A small motor in a toy hexacopter drives its rotor gear through this pinion at 6:1. Heights are measured down from the motor's front face.

- Motor shaft: 1 mm, knurled, standing out 5 mm.
- Mating gear: acetal, 54 teeth, module 0.4, 20° pressure angle, profile shift -0.3, centre distance 12.6 mm. Its teeth lie 1.3 to 3.3 mm below the face and float 0.2 mm either way.
- Total backlash is 0.12 mm, of which the gear's thinned teeth give 0.09.
- Already on its motor, the pinion must pass a 5.6 mm opening. That opening's ring ends 0.7 mm below the face, and a cover lies 4.6 mm below, with a 2 mm hole for the shaft's end.
- Up to 39,000 rpm, and 2 mN m when the rotor jams. No grease.
- Quantity: 300,000 a year.

A ratio of 6:1 against 54 teeth fixes nine teeth. So few would be deeply undercut, so the profile is shifted by +0.3, which suits the gear's -0.3 and keeps the 12.6 mm centres. The shift also thickens the tooth and leaves 0.9 mm of wall between bore and root. The tips reach 4.64 mm, which clears the 5.6 mm opening.

PA6 runs dry against acetal, and moulding forms teeth and bore in the same mould half, so they run true to each other. The jam torque puts 2 / 1.8 = 1.1 N on a tooth.

At 2.8 mm the pinion is wider than the gear and covers its teeth throughout their float. The bore is 0.98 mm, a press on the 1 mm knurl, with a 0.2 mm chamfer at one end to start it. The teeth are thinned by only 0.03 mm, the rest of the backlash.

The part in FreeCAD (millimetres):

```python
"""Pinion. z = 0 is its end away from the motor, 3.5 mm below the motor's front face; z runs up, toward the motor."""

import math
import FreeCAD as App
import Part
from FreeCAD import Vector

MODULE = 0.4
PINION_TEETH = 9
SHIFT = 0.3
PRESSURE_ANGLE = 20
PINION_BACKLASH = 0.03
PINION_W = 2.8
PINION_BORE = 0.98


def polar(radius, angle):
    return Vector(radius * math.cos(math.radians(angle)), radius * math.sin(math.radians(angle)), 0)


def gear_face(teeth, shift, backlash):
    """An involute spur gear's outline, with a tooth on +x."""
    pitch, angle = MODULE * teeth / 2, math.radians(PRESSURE_ANGLE)
    base, tip, root = pitch * math.cos(angle), pitch + MODULE * (1 + shift), pitch - MODULE * (1.25 - shift)
    thick = MODULE * (math.pi / 2 + 2 * shift * math.tan(angle)) - backlash

    def half(r):
        roll = math.acos(min(base / r, 1))
        return math.degrees(thick / 2 / pitch + math.tan(angle) - angle - math.tan(roll) + roll)

    low = max(base, root)
    radii, step = [low + (tip - low) * f for f in (0, 0.1, 0.35, 0.65, 1)], 360 / teeth
    flanks = []
    for way in (-1, 1):
        flank = []
        if root < base:
            flank.append(Part.LineSegment(polar(root, way * half(base)), polar(base, way * half(base))).toShape())
        spline = Part.BSplineCurve()
        spline.interpolate([polar(r, way * half(r)) for r in radii])
        flank.append(spline.toShape())
        flanks.append(flank)
    tip_arc = Part.Arc(polar(tip, -half(tip)), Vector(tip, 0, 0), polar(tip, half(tip))).toShape()
    root_arc = Part.Arc(polar(root, half(low)), polar(root, step / 2), polar(root, step - half(low))).toShape()
    tooth = flanks[0] + [tip_arc] + flanks[1][::-1] + [root_arc]
    edges = [edge.rotated(Vector(0, 0, 0), Vector(0, 0, 1), k * step) for k in range(teeth) for edge in tooth]
    return Part.Face(Part.Wire(edges))


pinion = gear_face(PINION_TEETH, SHIFT, PINION_BACKLASH).extrude(Vector(0, 0, PINION_W))
pinion = pinion.cut(Part.makeCylinder(PINION_BORE / 2, PINION_W + 2, Vector(0, 0, -1)))
bore_rim = [e for e in pinion.Edges if e.isClosed() and e.CenterOfMass.z > PINION_W - 0.01]
pinion = pinion.makeChamfer(0.2, bore_rim)

result = pinion
Part.show(result)
```
